This is the claw-side half of a toy crab's body; it closes the gearbox. Datum: x sideways, h above the crank axles, y outward from the split face. Sizes in mm.

- Outer face at y 19.4.
- Other half's sockets, 2.9 deep: round, 2.0 wide, at (15.2, 15.2); 1.96 wide and 0.5 longer toward it at (−15.2, 15.2) and (15.5, 37.9).
- Output journal 5.5 at (0, 19.6); its 20.3 gear, y −0.2 to 2.6, dips below the body.
- A 21.9 gear on the middle axle at (0, 0), y 0.3 to 4.3, reaches up into the body to h 11.0.
- Shaft 1.5 at (9.6, 26.1), ending at y 7.0; its gear starts at y −0.8.
- Hold down a 7.0 motor: axis at y −6.7, 45° up toward −x from the output, 10.1 to 22.1 along.
- Ribbed pins for 3.2 holes, 5.4 deep: (±15.2, 15.2), (±13.7, 40.8), (±10.9, 45.3).
- Half the socket for a 5.0 neck stem, h 35.0 to 40.6.
- Grip two 0.5 leads at x −17.4.
- Side covers' windows, 4.4 high: x ±19.5 to ±21.7, h 15.5 and 45.2, y 16.0 to 17.8.
- Thumb closure under 50 N; 200,000 yearly.

Everything inside this half can stand up from one outer plate, so it is injection moulded in ABS with its ribs, deck and posts along the pull. The plate is 1.5 mm thick, and feet of walls have a 0.6 mm radius.

- Three posts reach the split face and carry 1.98 mm pegs. Three crush ribs grip the round socket. The other two pegs have two ribs each, on the flats of their oblong sockets, so scatter in pitch doesn't jam them. Seven ribs at about 3.5 N make 25 N.
- A 1.6 mm rib crosses the split and ends on the motor can.
- The idler shaft sits in a drafted hole, and a curved finger beside it stops the gear with 0.2 mm of play.
- The floor stops at least 5.6 mm short of the split face to let the output gear and the middle axle's gear through.
- The pin bosses are 6.9 mm deep with holes of 5.7 mm, so a 5.4 mm shank never bottoms.
- Four tabs on the sides take the covers.

The model, in build123d:

```python
"""Front case. x is the brief's x, and y its h. It is built with z inward from the outer face; the mirror at the end turns z outward, so the outer face lies at z 0 and the split face at z -19.4. Constants that end in _Y are the brief's y with its sign turned: they count from the split face into the other half."""

import math
from build123d import *

PLAY = 0.3  # between pieces that pass each other
HOLE = 3.2
TIGHT, BAND = 0.02, 0.45  # a press fit's smooth wall, and how little of it is left where a thumb must push it home
SLIP = 0.02  # the rest of such a fit is clear by this
CRUSH, RIB_R, LAND = 0.2, 0.25, 1.2  # its ribs are this tight on the diameter, and slide under about 3.5 N each
LEAD_IN = 0.3
WALL = 1.2
DRAFT, DEEP_DRAFT = 1.0, 0.6
ROOT_R = 0.6
CORNER_R = 0.9
FLOAT = 0.5
CASE_HALF = 19.4
CASE_BOTTOM, CASE_TOP = 9.7, 50.3
CASE_PLATE, CASE_RIM, CASE_WALL = 1.5, 3.4, 1.5
DECK_H = 40.6
FLOOR_GAP = 5.6  # half the slot through which the gears reach
BOSS_D, BOSS_DEPTH, PIN_DEPTH, BEARING_DEPTH = 5.8, 6.9, 5.7, 4.0
MID_HOLE = (7.0, 29.0)
TAB_HEIGHTS, TAB_WIDTH = (15.5, 45.2), 4.4
TAB_OUT = 17.8
LEAD_SLOT_X, LEAD_SLOT = -17.4, 0.4  # pinches both leads between the halves
POST_D, PEG_D, PEG_LENGTH = 4.6, 2.0, 2.6
NECK_STEM_D = 5.0
SOCKET_DEPTH = 5.6
COVER_X = CASE_HALF + 0.1
COVER_THICK = 2.2
FINE, COARSE = 0.4, 0.8
MOTOR_PINION = (9, 0.3)
FINE_PINION, FINE_WHEEL = (10, 0.35), (48, -0.35)
OUTPUT_GEAR, AXLE_GEAR, AXLE_PINION = (23, 0.25), (26, -0.25), (12, 0.25)
AXLE_X = COARSE * (AXLE_GEAR[0] + AXLE_PINION[0]) / 2
OUTPUT_H = COARSE * (AXLE_GEAR[0] + OUTPUT_GEAR[0]) / 2
RUNNING = 0.1  # in the gearbox's bearings; with all play taken up the fine stages keep a contact ratio of 1.1
GREEN_DISTANCE, GREEN_ANGLE = FINE * (FINE_WHEEL[0] + FINE_PINION[0]) / 2 - RUNNING / 2, 34
SHAFT_D = 1.5
SHAFT_BORE = SHAFT_D + RUNNING
GREEN_SHAFT_Y = (-7.0, 10.0)
OUTPUT_TEETH_Y = (-2.6, 0.2)
GREEN_Y = (0.8, 5.6)
CROWN_PITCH_Y = 8.6
SPINDLE_D = 5.5
MOTOR_D = 7.0
MOTOR_ANGLE = 135
MOTOR_Y = CROWN_PITCH_Y - FINE * (MOTOR_PINION[0] / 2 + MOTOR_PINION[1])
GUIDE_H = 15.2
JAW_REACH = 16.7
JAW_SECOND_ANGLE = 37
LOW_STUD, FIXED_JAW_ANGLE = (13.7, 40.8), 50.4


def polar(radius, angle, start=(0, 0)):
    return (start[0] + radius * math.cos(math.radians(angle)), start[1] + radius * math.sin(math.radians(angle)))


def bearing(start, end):
    return math.degrees(math.atan2(end[1] - start[1], end[0] - start[0]))


JAW_SECOND = polar(JAW_REACH / 2, JAW_SECOND_ANGLE, (JAW_REACH / 2, 0))
JAW_ARM = math.hypot(*JAW_SECOND)
JAW_PIVOT = polar(JAW_REACH, FIXED_JAW_ANGLE, LOW_STUD)
HIGH_STUD = polar(-JAW_ARM, FIXED_JAW_ANGLE - JAW_SECOND_ANGLE / 2, JAW_PIVOT)
GREEN_AXIS = polar(GREEN_DISTANCE, GREEN_ANGLE, (0, OUTPUT_H))
LOW = (Align.CENTER, Align.CENTER, Align.MIN)
CUT = Mode.SUBTRACT


def profile(points, plane=Plane.XY):
    """A closed outline through the points, on a plane."""
    turning = sum(a[0] * b[1] - b[0] * a[1] for a, b in zip(points, points[1:] + points[:1]))
    with BuildSketch(plane) as outline:
        Polygon(*(points if turning > 0 else points[::-1]), align=None)
    return outline.sketch


def box_outline(x0, x1, y0, y1, plane=Plane.XY):
    return profile([(x0, y0), (x1, y0), (x1, y1), (x0, y1)], plane)


def level(z):
    return Plane.XY.offset(z)


def crush_ribs(diameter, start, end, side=1, count=3, turn=30, size=1.0):
    """Ribs on a pin (side 1) or in a bore (-1), for a mate of this diameter that meets them at start."""
    radius, bite, lead = size * RIB_R, size * CRUSH / 2, math.copysign(0.4, end - start)
    with BuildPart() as rib:
        revolve(profile([(0, start), (radius - 1.5 * bite, start), (radius, start + lead), (radius, end), (0, end)], Plane.XZ), Axis.Z)
    with BuildPart() as ribs:
        with PolarLocations(diameter / 2 + side * (bite - radius), count, turn):
            add(rib.part)
    return ribs.part


def thumb_fit(diameter, start, end, side=1, count=3, turn=30, tight=TIGHT):
    """Crush ribs, which grip, and a narrow band at their end, which centres."""
    near = end - math.copysign(BAND, end - start)
    face, back = (diameter + side * tight) / 2, diameter / 2 - side * RIB_R
    with BuildPart() as fit:
        revolve(profile([(face, near), (face, end), (back, end), (back, near)], Plane.XZ), Axis.Z)
        add(crush_ribs(diameter, start, end, side, count, turn))
    return fit.part


def case_outline():
    with BuildSketch() as outline:
        with BuildLine():
            Polyline((-4.0, CASE_TOP), (-CASE_HALF, CASE_TOP), (-CASE_HALF, CASE_BOTTOM), (CASE_HALF, CASE_BOTTOM), (CASE_HALF, CASE_TOP),
                     (12.0, CASE_TOP), (10.6, CASE_TOP + 3), (8.2, CASE_TOP + 3), (7.0, CASE_TOP + 0.4))
            ThreePointArc((7.0, CASE_TOP + 0.4), (1.4, CASE_TOP - 2.1), (-4.0, CASE_TOP))
        make_face()
    return outline.sketch


def along_motor(z):
    """A plane inside a case half whose x runs from the output axis out along the motor."""
    return Plane((0, OUTPUT_H, z), x_dir=(*polar(1, MOTOR_ANGLE), 0), z_dir=(0, 0, 1))


ROUND_POST, OBLONG_POSTS = (AXLE_X, GUIDE_H), [(-AXLE_X, GUIDE_H), (15.5, 37.9)]
POSTS = [ROUND_POST, *OBLONG_POSTS]
CASE_PINS = [(side * x, h) for side in (-1, 1) for x, h in (LOW_STUD, HIGH_STUD, (AXLE_X, GUIDE_H))]


def post_outlines(diameter, pinch=0.0):
    """The post beside the gears is round and sets the halves to each other; the other two are oblong toward it."""
    with BuildSketch() as outlines:
        with Locations(ROUND_POST):
            Circle(diameter / 2)
        for post in OBLONG_POSTS:
            with Locations(post):
                SlotCenterToCenter(FLOAT, diameter - pinch, rotation=bearing(post, ROUND_POST))
    return outlines.sketch


def rooted(ribs):
    """Ribs on the plate of a case half, rounded where they meet it."""
    with BuildPart() as plate:
        extrude(level(CASE_PLATE) * case_outline(), -WALL / 2, taper=DRAFT)
        add(ribs)
        floors = plate.faces().filter_by(Plane.XY).filter_by_position(Axis.Z, CASE_PLATE - 0.01, CASE_PLATE + 0.01)
        rim = floors.sort_by(SortBy.AREA)[-1].outer_wire().edges()
        fillet([edge for edge in floors.edges() if edge not in rim], ROOT_R)
    return plate.part


def case_half(motor_ribs):
    inner = level(CASE_PLATE)
    rise = CASE_HALF - CASE_PLATE
    with BuildPart() as half:
        # Tray
        extrude(case_outline(), CASE_RIM, taper=-DEEP_DRAFT)
        with BuildSketch(inner):
            add(case_outline())
            offset(amount=-WALL, kind=Kind.INTERSECTION)
        extrude(amount=CASE_RIM, mode=CUT)
        # Deck, with the box that holds the neck's stem and the slot that grips the leads
        with BuildSketch(inner) as deck:
            with Locations((0, DECK_H - CASE_WALL / 2)):
                Rectangle(2 * CASE_HALF - 0.2, CASE_WALL)
            with Locations((0, DECK_H - SOCKET_DEPTH / 2)):
                Rectangle(NECK_STEM_D + 4, SOCKET_DEPTH)
                Rectangle(NECK_STEM_D + 4 - 2 * CASE_WALL, SOCKET_DEPTH - 2 * CASE_WALL, mode=CUT)
            fillet(deck.vertices().filter_by_position(Axis.X, -NECK_STEM_D, NECK_STEM_D), CORNER_R)
        extrude(amount=rise, taper=DEEP_DRAFT)
        extrude(box_outline(LEAD_SLOT_X - 1, LEAD_SLOT_X + 1, DECK_H - 3, DECK_H + 2, level(CASE_HALF)), -LEAD_SLOT / 2, mode=CUT)
        with Locations(Plane((0, DECK_H - SOCKET_DEPTH / 2, CASE_HALF), z_dir=(0, 1, 0))):
            Cylinder(NECK_STEM_D / 2, SOCKET_DEPTH + 1, mode=CUT)
        with Locations(Plane((0, DECK_H - 0.5, CASE_HALF), z_dir=(0, 1, 0))):
            Cone(NECK_STEM_D / 2 - 0.1, NECK_STEM_D / 2 + 0.5, 0.6, align=LOW, mode=CUT)
        # Floor, in two lengths with a window between them for the gears
        for side in (-1, 1):
            extrude(box_outline(side * 5, side * (CASE_HALF - 0.1), CASE_BOTTOM + 0.1, CASE_BOTTOM + 1.4, inner), rise - FLOOR_GAP, taper=DEEP_DRAFT)
        extrude(box_outline(-6, 6, CASE_BOTTOM + 0.1, CASE_BOTTOM + 1.4, inner), 6.0, taper=DEEP_DRAFT)
        # Curved guard round the gears
        with BuildSketch(inner):
            with BuildLine():
                guard = CenterArc((0, OUTPUT_H), 11.2, 170, 58)
            SlotArc(guard, 1.6)
        extrude(amount=rise, taper=DRAFT)
        # Rim, walls and ribs are rounded at the plate
        fillet(half.edges().filter_by_position(Axis.Z, CASE_PLATE - 0.01, CASE_PLATE + 0.01), ROOT_R)
        add(rooted(motor_ribs))
        # Bosses and posts
        with BuildSketch(inner):
            for side in (-1, 1):
                low, high = [(side * x, h) for x, h in (LOW_STUD, HIGH_STUD)]
                with Locations(Pos((low[0] + high[0]) / 2, (low[1] + high[1]) / 2) * Rot(0, 0, bearing(low, high))):
                    SlotCenterToCenter(math.dist(low, high), BOSS_D)
                with Locations((side * AXLE_X, GUIDE_H)):
                    Circle(BOSS_D / 2)
                add(box_outline(side * AXLE_X, side * (CASE_HALF - 0.5), GUIDE_H - BOSS_D / 2, GUIDE_H + BOSS_D / 2))
        extrude(amount=BOSS_DEPTH - CASE_PLATE, taper=DRAFT)
        extrude(inner * post_outlines(POST_D), rise, taper=DRAFT)
        with BuildSketch(inner):
            with Locations(*[(side * MID_HOLE[0], MID_HOLE[1]) for side in (-1, 1)]):
                Circle(BOSS_D / 2)
            with Locations((0, OUTPUT_H)):
                Circle(SPINDLE_D / 2 + 1.5)
        extrude(amount=BEARING_DEPTH - CASE_PLATE)
        # Tabs for the covers
        tip, root = COVER_X + COVER_THICK, CASE_HALF - TAB_OUT
        tab = [(CASE_HALF - 0.5, root), (tip - 0.7, root), (tip, root + 0.5), (tip, CASE_RIM), (CASE_HALF - 0.5, CASE_RIM)]
        for side in (-1, 1):
            for height in TAB_HEIGHTS:
                extrude(profile([(side * x, z) for x, z in tab], Plane.XZ.offset(-height)), TAB_WIDTH / 2, both=True)
        # Pin holes and the output's bearing
        for holes, depth, mouth in ((CASE_PINS, PIN_DEPTH, PIN_DEPTH / 2), ([(side * MID_HOLE[0], MID_HOLE[1]) for side in (-1, 1)], BEARING_DEPTH, WALL)):
            with Locations(*holes):
                Cylinder(HOLE / 2, depth, align=LOW, mode=CUT)
                Cone(HOLE / 2 + 0.35, HOLE / 2 + 0.15, mouth, align=LOW, mode=CUT)
        with Locations((0, OUTPUT_H, BEARING_DEPTH)):
            CounterSinkHole((SPINDLE_D + RUNNING) / 2, (SPINDLE_D + RUNNING) / 2 + LEAD_IN, BEARING_DEPTH, 90)
    return half.part


def idler_seat(top, depth, chamfered):
    """A drafted hole: the green gear's shaft drops in freely, and is centred at the floor."""
    mouth, floor = SHAFT_BORE / 2, (SHAFT_D + SLIP) / 2
    with BuildPart() as seat:
        revolve(profile([(0, top - depth), (floor, top - depth), (mouth, top - LEAD_IN), (mouth + LEAD_IN * chamfered, top), (0, top)], Plane.XZ), Axis.Z)
    return Pos(GREEN_AXIS) * seat.part


# Rib that holds the motor in its cradle
with BuildPart() as rib:
    extrude(box_outline(13.8, 21.0, -0.8, 0.8, along_motor(CASE_PLATE)), CASE_HALF + MOTOR_Y - MOTOR_D / 2 - CASE_PLATE, taper=DEEP_DRAFT)
with BuildPart() as case:
    add(case_half(rib.part))
    # Boss for the green gear's shaft, with a finger that stops the gear
    top = CASE_HALF + OUTPUT_TEETH_Y[0] - PLAY
    with BuildSketch(level(CASE_PLATE)):
        with Locations(GREEN_AXIS):
            Circle(2.3)
    extrude(amount=top - CASE_PLATE, taper=DRAFT)
    with BuildSketch(level(top)):
        with BuildLine():
            finger = CenterArc(GREEN_AXIS, 1.4, GREEN_ANGLE - 50, 100)
        SlotArc(finger, 1.1)
    extrude(amount=CASE_HALF + GREEN_Y[0] - 0.2 - top, taper=DEEP_DRAFT)
    add(idler_seat(top, top - CASE_HALF - GREEN_SHAFT_Y[0] + 0.2, chamfered=False), mode=CUT)
    # Pegs: three ribs grip the round socket, and two the flats of each oblong one
    with BuildSketch(level(CASE_HALF)):
        with Locations(*POSTS):
            Circle((PEG_D - SLIP) / 2)
    extrude(amount=PEG_LENGTH)
    chamfer([edge for edge in case.edges().filter_by(GeomType.CIRCLE) if abs(edge.center().Z - CASE_HALF - PEG_LENGTH) < 0.01], 0.3)
    with Locations(ROUND_POST):
        add(thumb_fit(PEG_D, CASE_HALF + LAND, CASE_HALF))
    for post in OBLONG_POSTS:
        with Locations(post):
            add(thumb_fit(PEG_D, CASE_HALF + LAND, CASE_HALF, count=2, turn=bearing(post, ROUND_POST) + 90))
    mirror(about=Plane.XY, mode=Mode.REPLACE)

result = case.part
```
